- Cover for the outer link of a fast robot arm. It rides along, so it should be light.
- Datum: the elbow axis and the link's underside. The link's plan is two arcs, 71 mm radius at the elbow and 51 mm at 275 mm from it, joined by tangents.
- The hood sits in a rebate at 18.5 mm height. M4 threads lie in both flanks, square to them, at 108.6 and 190.2 mm, 25 mm high; their axes cross the link's middle line at 104 and 186 mm.
- Inside: motors up to 172 mm high, the last one centred at 175 mm. The connector plate's bracket is higher: 180.4 mm, from 31 mm behind the elbow axis to 78 mm before it, and up to 87 mm wide.
- At 275 mm an upright shaft passes through, with a 38 mm collar that travels through the hood.
- Over the elbow a 66 x 72 mm connector plate lies with its top at 183.5 mm. On it are an air tube, which unplugs, and a swivelling right-angle fitting with a 29 mm arm, whose 26 mm conduit leaves level, 54 mm above the plate, and stays on. The hood must lift off over it all.
- 40 a year.

Forty a year of a large, light shell points to vacuum forming: ABS, 2.5 mm when formed, drawn over one raised tool, with openings routed afterwards. The sides lean 3° so that it releases. The sheet to buy is thicker. Held 50 mm clear of the tool all round, it measures 0.120 m², and it must cover 0.176 m² of hood and 0.075 m² of flat rim, so it thins to 0.120 / 0.251 = 0.48 of its thickness. A 5 mm sheet leaves 2.4 mm on average. The sides come out thinner than the top, so measure them on the first hood.

The outline continues the link's own arcs, flush with its sides. The top stays level at 184 mm as far as 175 mm, where the last tall motor stands, then curves down to 142 mm at the nose, before the edge is rounded. Nothing high is left there, and material far from the elbow costs the most to swing. A 17 mm radius along the top edges lets the sheet stretch more evenly.

The shaft's hole is 46 mm, which leaves the 38 mm collar 4 mm all round. The window over the elbow is 68 x 74 mm, 1 mm bigger than the connector plate on each side, so the hood clears it and the plate ends up flush. With the window alone the hood doesn't come off: after about 40 mm the window's edge meets the conduit, and the rim needs 165 mm to clear the plate. So a 32 mm slot runs from the window back over the top and down to the rim, and lets the fitting's 29 mm arm through with 1.5 mm on each side. With the robot arm stretched and the shaft lowered, the conduit leaves through the slot and the hood lifts straight off.

A separate strip of 2 mm rubber, 60 x 188 mm, closes the slot from outside once the hood is on, from the rim to the window. Rubber follows the round back and the top edge together, which a flat plastic strip wouldn't. Eight nylon screw rivets hold it in 5 mm holes, and need no nut behind. The strip weighs about 30 g and sits close to the elbow, where that costs little to swing. Four 4.5 mm holes in the flanks meet the link's threads.

CAD program (CadQuery, mm):

```python
"""Hood."""

import math
import cadquery as cq

UP = cq.Vector(0, 0, 1)
CLEAR = {3: 3.4, 4: 4.5, 5: 5.5, 6: 6.6, 8: 9, 10: 11, 12: 13.5}
LINK_2 = 275
HOOD_DRAFT = 3
LINK_2_R = (71, 51)
LINK_2_H = 30
HOOD_Z, HOOD_TOP, HOOD_NOSE, HOOD_KNEE, HOOD_T, HOOD_R, HOOD_SCREWS, HOOD_SCREW_Z = 19, 184, 138, 175, 2.5, 17, (104, 186), 25
QUILL_HOLE = 46
USER_PLATE = (66, 72)
USER_PLATE_R = 8
HOOD_GAP = 1
HOOD_SLOT = 32  # lets the conduit and its fitting out at the back when the hood is lifted
STRIP_HOLE, STRIP_TOP, STRIP_BACK, STRIP_ANGLE = 5, (-40, 22), (40, 95, 150), 20  # rivets of the strip that closes the slot: on the top, and up the back


def polar(radius, angle, *z, at=(0, 0)):
    return (at[0] + radius * math.cos(math.radians(angle)), at[1] + radius * math.sin(math.radians(angle)), *z)


def peg(d, length, spot, way=UP):
    return cq.Workplane(cq.Plane(origin=spot, normal=way)).circle(d / 2).extrude(length)


def egg(radii, length, z=0, inset=0):
    """The plan of a link: two circles and their tangents."""
    r0, r1 = radii[0] - inset, radii[1] - inset
    angle = math.degrees(math.acos((r0 - r1) / length))
    a, b, c, d = polar(r0, angle), polar(r0, -angle), polar(r1, -angle, at=(length, 0)), polar(r1, angle, at=(length, 0))
    return (
        cq.Workplane("XY", origin=(0, 0, z))
        .moveTo(*a)
        .threePointArc((-r0, 0), b)
        .lineTo(*c)
        .threePointArc((length + r1, 0), d)
        .close()
    )


HOOD_SLOPE = math.tan(math.radians(HOOD_DRAFT))
TIP = (LINK_2, 0)


def hood_screw(x, side):
    """The point on the hood's flank where a screw bears, and the flank's normal."""
    taper = (LINK_2_R[0] - LINK_2_R[1]) / LINK_2
    out = cq.Vector(taper, side * math.sqrt(1 - taper**2), 0)
    flank = LINK_2_R[0] - taper * x - (HOOD_SCREW_Z - HOOD_Z) * HOOD_SLOPE
    return cq.Vector(x, 0, HOOD_SCREW_Z) + out * flank, (out + UP * HOOD_SLOPE).normalized()


HOOD_FIXINGS = [hood_screw(x, side) for x in HOOD_SCREWS for side in (1, -1)]


def hood_form(inset=0, below=0):
    """The hood's outer form, or the form so far inside it, carried on so far below its rim."""
    z, nose = HOOD_Z - below, LINK_2 + LINK_2_R[1]
    crown = ((nose - HOOD_KNEE) ** 2 + (HOOD_TOP - HOOD_NOSE) ** 2) / (2 * (HOOD_TOP - HOOD_NOSE))
    centre = (HOOD_KNEE, HOOD_TOP - crown)
    profile = (
        cq.Workplane("XZ")
        .moveTo(-100, HOOD_TOP - inset)
        .lineTo(HOOD_KNEE, HOOD_TOP - inset)
        .threePointArc(polar(crown - inset, 45, at=centre), polar(crown - inset, 0, at=centre))
        .lineTo(-100, HOOD_TOP - crown)
        .close()
        .extrude(100, both=True)
    )
    return (
        egg(LINK_2_R, LINK_2, z, inset - below * HOOD_SLOPE)
        .extrude(HOOD_TOP + 5 - z, taper=HOOD_DRAFT)
        .intersect(profile)
        .edges()
        .filter(lambda edge: edge.BoundingBox().zmin > HOOD_NOSE - 20 and edge.BoundingBox().xlen > 1)
        .fillet(HOOD_R - inset)
    )


HOOD_WINDOW = [size + 2 * HOOD_GAP for size in USER_PLATE]  # room all round the connector plate


def make_hood():
    window = (
        cq.Workplane("XY", origin=(0, 0, HOOD_TOP - 10))
        .box(*HOOD_WINDOW, 10, centered=(True, True, False))
        .edges("|Z")
        .fillet(USER_PLATE_R + HOOD_GAP)
    )
    # from the window back and down to the rim
    slot = cq.Workplane("XY", origin=(-LINK_2_R[0] - 1, 0, 0)).box(
        LINK_2_R[0] + 1, HOOD_SLOT, HOOD_TOP + 1, centered=(False, True, False)
    )
    hood = (
        hood_form()
        .cut(hood_form(HOOD_T, 1))
        .cut(peg(QUILL_HOLE, HOOD_TOP, (*TIP, LINK_2_H)))
        .cut(window)
        .cut(slot)
    )
    for side in (1, -1):
        out = cq.Vector(*polar(1, 180 + side * STRIP_ANGLE, 0))
        hood = hood.cut(peg(STRIP_HOLE, 10, (STRIP_TOP[0], side * STRIP_TOP[1], HOOD_TOP - 5)))
        for z in STRIP_BACK:
            hood = hood.cut(peg(STRIP_HOLE, 15, out * LINK_2_R[0] + UP * z, out * -1))
    for spot, normal in HOOD_FIXINGS:
        hood = hood.cut(peg(CLEAR[4], 5, spot + normal, normal * -1))
    return hood


result = make_hood()
```
